- The piece on top of a drone's propeller that holds it down on its motor. Datum: top face of the propeller's hub, on the rotor's axis.
- Hub: carbon and epoxy, 21 mm across, 3.2 mm thick, with two 3.4 mm holes 12 mm apart.
- Below the hub, the motor has matching M3 threads, 4.8 mm deep.
- The motor's shaft, 3.95 mm across, stands 2.3 mm above the hub.
- Lift pulls the propeller upward with 22 N; the drive torque is up to 0.5 N m, at up to 7,100 rpm.
- It must not crush the hub locally or put it out of balance.
- Propellers are changed in the field. 1,800 a year.

Screw heads straight on a carbon hub would press on two small rings. A full disc spreads their force, so the cap covers the whole hub at 21 mm. It is turned from 6061-T6 bar, which keeps it concentric for balance; the two screw holes are then drilled and countersunk in a jig.

At 3 mm thick it encloses the 2.3 mm of shaft, and its 4.1 mm bore centres it there. The countersinks are 6.8 mm wide and 1.7 mm deep, with 1.3 mm of straight hole under them, so the M3 heads lie flush in the airflow. With 10 mm screws, 10 - 3 - 3.2 leaves 3.8 mm of thread in the motor, short of its 4.8 mm depth. The torque puts 0.5 / 0.012 = 42 N across each screw. The upper rim has a 0.4 mm bevel for the fingers.

The part in FreeCAD (millimetres):

```python
"""Propeller cap."""

import FreeCAD as App
import Part
from FreeCAD import Vector

M25, M3, M4 = 2.5, 3, 4
CLEAR = {M25: 2.7, M3: 3.4, M4: 4.2}
LEAD_IN = 0.4
SHAFT_D = 4
HUB_D = 21
PROP_SCREW = 6
PROP_CAP_T = 3
SINK_D = 6.8
PROP_SCREWS = [(-PROP_SCREW, 0), (PROP_SCREW, 0)]

cap = Part.makeCylinder(HUB_D / 2, PROP_CAP_T)
top_edges = [e for e in cap.Edges if abs(e.CenterOfMass.z - PROP_CAP_T) < 1e-6]
cap = cap.makeChamfer(LEAD_IN, top_edges)
cap = cap.cut(Part.makeCylinder(SHAFT_D / 2 + 0.05, PROP_CAP_T))
for x, y in PROP_SCREWS:
    cap = cap.cut(Part.makeCylinder(CLEAR[M3] / 2, PROP_CAP_T, Vector(x, y, 0)))
    # 90 degree countersink: as deep as its radius
    sink = Part.makeCone(0, SINK_D / 2, SINK_D / 2, Vector(x, y, PROP_CAP_T - SINK_D / 2))
    cap = cap.cut(sink)

result = cap
Part.show(result)
```
